- Closes the gap between a shower spray's wall plate and the tile, so that splashes don't run into the wall.
- Sits in a round recess in the plate's back, 44.5 mm across and 1.5 mm deep, and must stay there while the plate is handled.
- The hole in the tile is up to 35 mm across and may lie 1 mm off centre. A 27 mm neck passes through the middle.
- The plate is pushed home by hand, until its back meets the tile. Only friction holds it there, so the gasket may push back with 20 N at most.
- Damp, soapy, 5 to 70 °C.
- 20,000 a year.

The push-back limit rules out solid rubber, so this is closed-cell foam, which gives easily and doesn't soak up water. It is self-adhesive, and is cut from strip with a steel-rule die.

The outside is 44 mm, an easy drop into the recess. The 38 mm bore leaves 1.5 mm a side round a 35 mm hole, enough for the 1 mm offset. What remains is a band 3 mm wide, still firm enough to cut and handle.

At 2 mm thick it stands 0.5 mm out of the recess and is squeezed by a quarter. A soft grade needs up to 35 kPa for that, and over 386 mm² this is 14 N, inside the limit. A deep grout line is more than half a millimetre of foam can fill, and needs silicone.

The part in FreeCAD (millimetres):

```python
"""Wall gasket."""

import FreeCAD as App
import Part
from FreeCAD import Vector

GASKET_D = 44
GASKET_BORE = 38
GASKET_T = 2

disc = Part.makeCylinder(GASKET_D / 2, GASKET_T)
bore = Part.makeCylinder(GASKET_BORE / 2, GASKET_T)

result = disc.cut(bore)
Part.show(result)
```
